- First of two phases in a four-pole fan motor: 230 V, 50 Hz, 0.52 A, about 0.92 mWb per pole.
- Datum: the middle of the stator, on its axis. There are 16 insulated slots at 22.5° pitch, 3.2 mm wide at 22.8 mm radius and 7.1 mm at 32.7 mm. A 0.3 mm wedge closes each at the top.
- This phase has the slots at 11.25° and 33.75°, and the same pair every 90°. The other phase takes the rest.
- Slot ends are 29 mm from the middle. Heads of both phases share the space from there to 41 mm, between 20.5 and 32.3 mm radius.
- The other phase is wound second, with bundles as thick as these and 0.3 mm of tape between. It must be able to cross.
- At most 6 A/mm², and slot fill under one half.
- 20,000 motors a year.

Turns follow from voltage and flux. Four coils of 270 in series make 1,080 turns. Each coil spans three slot pitches, a winding factor of 0.92, so 4.44 × 50 × 1,080 × 0.92 × 0.92 mWb gives about 203 V. The rest of the 230 V is lost in the winding itself.

Enamelled copper wire of 0.335 mm has 0.088 mm², so 0.52 A is 5.9 A/mm². The 270 wires are 23.8 mm² of copper in a clear slot of 48.6 mm², a fill of 49%.

The heads decide whether the second phase fits. Over its own slots the wire turns inward at once: the bundle is only 1.5 mm high at the outside and 7 mm at the inside. Between them it runs round close to the inner wall, widening from 1.9 mm at the foot to 6.5 mm at the end. That section is 50 mm², just enough for a 49 mm² bundle. At its foot it lies inside the other phase's slots and leaves them open. The coils are wound in place.

The part in CadQuery (millimetres):

```python
"""Main winding."""

from math import cos, radians, tan
import cadquery as cq

STACK_L = 56
POLES, SLOTS, SLOT_ROOT, SLOT_TOP, TOOTH = 4, 16, 22, 33.5, 4.2  # 1.4 T in the yokes, 1.5 T in the teeth
LINER = 0.8
WALL = 1
HEAD_H = 12
WEDGE_T = 0.3
HEAD_FOOT = STACK_L / 2 + WALL  # from the middle of the stack
HEAD_END = HEAD_FOOT + HEAD_H
HEAD_IN_R, HEAD_OUT_R = 20.5, 32.3
MAIN_HEAD_R, KNUCKLE_H = (22.4, 27), (7, 1.5)  # its outside at foot and end; its height over its own slots, inside and outside


def turned(corners, angle=360):
    """A solid of revolution about Z from corners (r, z), starting on +X."""
    return cq.Workplane("XZ").polyline(corners).close().revolve(angle, (0, 0, 0), (0, 1, 0))


def slot_section(inset, wedge=0):
    """One slot between parallel teeth, on +X."""
    half = radians(180 / SLOTS)
    side = [(x, x * tan(half) - (TOOTH / 2 + inset) / cos(half)) for x in (SLOT_TOP - inset - wedge, SLOT_ROOT + inset)]
    return cq.Workplane("XY").polyline(side + [(x, -y) for x, y in side[::-1]]).close()


def main_head():
    """The main coils bend inward over their own slots and run round inside the auxiliary slots."""
    foot, end = MAIN_HEAD_R
    inside, outside = (HEAD_FOOT + h for h in KNUCKLE_H)
    head = turned([(HEAD_IN_R, HEAD_FOOT), (foot, HEAD_FOOT), (end, HEAD_END), (HEAD_IN_R, HEAD_END)])
    knuckle = turned(
        [(HEAD_IN_R, HEAD_FOOT), (HEAD_OUT_R, HEAD_FOOT), (HEAD_OUT_R, outside), (HEAD_IN_R, inside)],
        180 / POLES,
    )
    for i in range(POLES):
        head = head.union(knuckle.rotate((0, 0, 0), (0, 0, 1), 360 * i / POLES))
    return head


first_slot = 0
head = main_head()
coil_side = slot_section(LINER, wedge=WEDGE_T).extrude(HEAD_FOOT, both=True)

phase = head.union(head.mirror("XY"))
for pole in range(POLES):
    for slot in (first_slot, first_slot + 1):
        angle = 360 * pole / POLES + 360 * (slot + 0.5) / SLOTS
        phase = phase.union(coil_side.rotate((0, 0, 0), (0, 0, 1), angle))

result = phase
```
